Closes the back of a small robot joint's motor and carries its rear bearing and brake. z in mm from the joint's mouth.

The motor's sleeve, 62 bore and 77 outside, ends at z 85 with four M3 threads on Ø69, at 0, 90, 180 and 270°, for 20 mm screws. The winding ends at z 80. A bearing 25 x 37 x 7 sits at z 85 to 92; its outer ring must slide, pushed forward by a wave washer that works at 1 mm.

A Ø52 brake of 1 N m bears at z 96, with three M3 x 25 screws on Ø45 at 60, 180 and 300°, through its 18 mm body. Its Ø28 hub turns from z 94 on. An electronics carrier, Ø77 bore, fits over the last 3 mm, with four M3 x 12 screws on Ø69 at 45° to the first, through a 5 mm foot. It sheds heat into this part. Its foot is cut away 22 mm wide at 0, 90, 180 and 270°, which leaves room for the heads of the sleeve's screws and for the motor's leads. Three Ø1.8 motor leads pass near 270°, radius 28. 240 a year.

Sleeve, bearing and carrier centre on this piece, so it is turned from 6061-T6, which also takes the carrier's heat to the sleeve. Then it is drilled and tapped.

A spigot of 61.98 mm, 4 mm long, enters the sleeve and stops 1 mm short of the winding. The bearing's bore is a plain 37 mm, so the outer ring can slide. It runs to z 93, which gives the washer its 1 mm, and a 3 mm lip behind takes the push. The lip's bore, 32.2 mm, clears the brake's hub.

The body is 11 mm thick. That suits the 20 mm screws and leaves depth for blind M3 threads, 8 mm, where brake and carrier screws each engage 7. The outside is 76.96 mm, a slip fit for the carrier. The leads get three separate 2.5 mm holes, 10° apart, clear of the screw at 270°.

The model, in CadQuery:

```python
"""Small rear flange."""

import math
import cadquery as cq

PITCH = {3: 0.5, 4: 0.7, 5: 0.8, 6: 1, 8: 1.25, 12: 1.75, 16: 2, 20: 2.5}
TAP_DRILL = {3: 2.5, 4: 3.3, 5: 4.2, 6: 5, 8: 6.8, 12: 10.2, 16: 14, 20: 17.5}
CLEAR = {3: 3.4, 4: 4.5, 5: 5.5, 6: 6.6, 8: 9, 12: 13.5, 16: 17.5, 20: 22}
SLIP = 0.04  # a pilot's or a bonded seat's play, off the shaft
CLOSE = 0.02
LEAD = 0.5  # lead-in chamfer
BRAKE_ANGLES = (60, 180, 300)
REAR_ANGLES, CARRIER_ANGLES = (0, 90, 180, 270), (45, 135, 225, 315)
LEAD_ANGLES = (260, 270, 280)  # where the motor's three cores leave the rear flange


class SMALL:  # J4 and J5
    """One size of joint. z runs from the housing's mouth toward its cap, x toward its neck."""
    ring_w, brim, spline_w = 18, 3, 8
    sleeve_d, stator_d, stack, coil = 77, 62, 26, 5
    bearing_d, bearing_w, race_out = 37, 7, 33.2
    rear_m, lead_r, lead_hole = 3, 28, 2.5
    brake_h, brake_pcd, brake_m, brake_l = 18, 45, 3, 25

    z_spline = 2
    z_ring = z_spline + spline_w + 2
    z_brim = z_ring + ring_w
    z_sleeve = z_brim + brim
    z_front = z_sleeve + 1
    z_floor = z_front + bearing_w
    z_stack = z_floor + coil + 3
    z_rear = z_stack + stack + coil + 5
    z_back = z_rear + bearing_w + 4
    rear_pcd = (sleeve_d + stator_d) // 2


def polar(r, angle):
    return (r * math.cos(math.radians(angle)), r * math.sin(math.radians(angle)))


def pilot_depth(m, depth):
    return depth + 3 * PITCH[m]


def tap(places, m, depth):
    """Blind tapped holes along -z of each place; the tap drill goes three pitches further."""
    return places.cboreHole(TAP_DRILL[m], m, depth, pilot_depth(m, depth))


def bolt_circle(body, pcd, angles, z):
    """Places on a circle about z, looking up."""
    return cq.Workplane("XY", origin=(0, 0, z)).add(body).pushPoints([polar(pcd / 2, a) for a in angles])


def rear_section(j):
    """The half section of the flange, from points (radius, z)."""
    front, lip = j.z_rear - 4, j.z_rear + j.bearing_w + 1
    seat, pilot = j.bearing_d / 2, (j.stator_d - CLOSE) / 2
    rim, bore = (j.sleeve_d - SLIP) / 2, (j.race_out - 1) / 2
    return cq.Workplane("XZ").polyline([
        (seat, front + LEAD), (seat + LEAD, front),
        (pilot - LEAD, front), (pilot, front + LEAD),
        (pilot, j.z_rear),
        (rim - 0.3, j.z_rear), (rim, j.z_rear + 0.3),
        (rim, j.z_back - LEAD), (rim - LEAD, j.z_back),
        (bore + 0.3, j.z_back), (bore, j.z_back - 0.3),
        (bore, lip), (seat, lip),
    ]).close()


def brake_thread(j):
    return j.brake_l - j.brake_h + 1


CARRIER_THREAD = 8

j = SMALL

piece = rear_section(j).revolve(360, (0, 0), (0, 1))
piece = bolt_circle(piece, j.rear_pcd, REAR_ANGLES, j.z_back).hole(CLEAR[j.rear_m], j.z_back - j.z_rear + 0.5)
piece = bolt_circle(piece, 2 * j.lead_r, LEAD_ANGLES, j.z_back).hole(j.lead_hole, j.z_back - j.z_rear + 5)
piece = tap(bolt_circle(piece, j.brake_pcd, BRAKE_ANGLES, j.z_back), j.brake_m, brake_thread(j))
piece = tap(bolt_circle(piece, j.rear_pcd, CARRIER_ANGLES, j.z_back), j.rear_m, CARRIER_THREAD)

result = piece
```
